- Fixed half of a drone's outrunner motor: carries the wound stator and both bearings.
- Datum: motor axis, z = 0 on the mount's top face.
- Mount: 4 mm roof with a 34 mm hole; M4 screws from below at (±20, ±42); 13 mm hole for three leads at (0, 26.5), which a rubber grommet seals in a like hole in the base.
- Bearings 12 × 28 × 8 at z = −3 to 5 and 25 to 33.
- Stator: 34 mm bore, seated at z = 13, 18 mm high; its coils reach down to z = 9 between radii 32 and 44.
- A bell 108 mm across turns round it, lower edge at z = 8.5.
- A pressed-in cap, 30 mm across and 6 high, shuts the shaft's end off from leads below the roof.
- Torque 9 N·m peak, lift 210 N.
- Hot, wet and dusty; water must drain and cooling air enter from below.
- 1,200 a year.

Bearings, stator and mount must share one axis, so the base is a single turning in 6061, which also leads the stator's heat down into the mount.

A central post carries everything. It is 34 mm outside and bored 27.98 mm for the bearings, leaving a 3 mm wall; a 25 mm bore between them forms both shoulders. A step to 38 mm seats the stator. Bonded over 18 mm, the joint sees only 0.3 MPa at 9 N·m.

The post runs on through the roof as a 33.9 mm pilot, down to z = −9.5, where its 30 mm mouth takes the cap.

The flange is 106 mm across. Its rim is 7 mm thick for the M4 threads and clears the bell by 1.5 mm. Inside the rim it is dished to a 2.5 mm floor, which saves mass and leaves air under the coils. Eight 12 mm notches, milled down to that floor, let water out and air in, and miss the screws.

The model, in FreeCAD:

```python
"""Motor base. The mount's top face lies at z = 48 here, not at z = 0."""

import FreeCAD as App
import Part
from FreeCAD import Vector

BOTH = (1, -1)
MOUNT_TOP = 48
MOTOR_SCREWS = (20, 42)
PILOT_D = 34
PHASE_Y = 26.5
PHASE_D = 13
BASE_D, BASE_T, BASE_FLOOR, BASE_RIM_D, BASE_PILOT_L, POST_D, POST_STEP_D = 106, 7, 2.5, 84, 3, 34, 38
BEARING_D = 28
BEARING_W = 8
BEARING_SHOULDER = 25
SPACER_L = 20
BEARING_SEAT, LOW_BEARING_Z = BEARING_D - 0.02, MOUNT_TOP - BASE_PILOT_L  # an N7 seat; retaining compound holds the ring when the base is hot
END_CAP_D = 30
END_CAP_H = 6
SKIRT_Z = 38.5
TOP_BEARING_Z = LOW_BEARING_Z + BEARING_W + SPACER_L
POST_TOP = TOP_BEARING_Z + BEARING_W
STATOR_Z = 61
DRAINS = 8
DRAIN_W = 12


def lathe(points):
    """The outline (radius, place along the axis) as a face, to be revolved."""
    spots = [Vector(r, 0, a) for r, a in points]
    return Part.Face(Part.makePolygon(spots + spots[:1]))


def corners(x, y):
    return [(sx * x, sy * y) for sx in BOTH for sy in BOTH]


top, floor, seat, step = MOUNT_TOP + BASE_T, MOUNT_TOP + BASE_FLOOR, BEARING_SEAT / 2, BEARING_SHOULDER / 2
pilot, post, cap, ledge = (PILOT_D - 0.1) / 2, (POST_D - 0.05) / 2, END_CAP_D / 2, SKIRT_Z + END_CAP_H
base = lathe([(seat + 0.3, ledge), (cap, ledge), (cap, SKIRT_Z + 0.5), (cap + 0.5, SKIRT_Z), (pilot - 0.5, SKIRT_Z), (pilot, SKIRT_Z + 0.5),
              (pilot, MOUNT_TOP), (BASE_D / 2, MOUNT_TOP), (BASE_D / 2, top), (BASE_RIM_D / 2, top), (BASE_RIM_D / 2, floor),
              (POST_STEP_D / 2, floor), (POST_STEP_D / 2, STATOR_Z), (post, STATOR_Z), (post, POST_TOP - 0.5), (post - 0.5, POST_TOP), (seat + 0.4, POST_TOP), (seat, POST_TOP - 0.4), (seat, TOP_BEARING_Z),
              (step, TOP_BEARING_Z), (step, LOW_BEARING_Z + BEARING_W), (seat, LOW_BEARING_Z + BEARING_W), (seat, ledge + 0.3)]).revolve(Vector(0, 0, 0), Vector(0, 0, 1), 360)

cuts = [Part.makeCylinder(4 / 2, POST_TOP - SKIRT_Z, Vector(x, y, SKIRT_Z)) for x, y in corners(*MOTOR_SCREWS)]
cuts.append(Part.makeCylinder(PHASE_D / 2, POST_TOP - SKIRT_Z, Vector(0, PHASE_Y, SKIRT_Z)))
drain = Part.makeBox(BASE_D / 3, DRAIN_W, BASE_T, Vector(BASE_D / 2 - BASE_D / 6, -DRAIN_W / 2, floor))
cuts += [drain.rotated(Vector(0, 0, 0), Vector(0, 0, 1), i * 360 / DRAINS) for i in range(DRAINS)]

result = base.cut(cuts).removeSplitter()
Part.show(result)
```
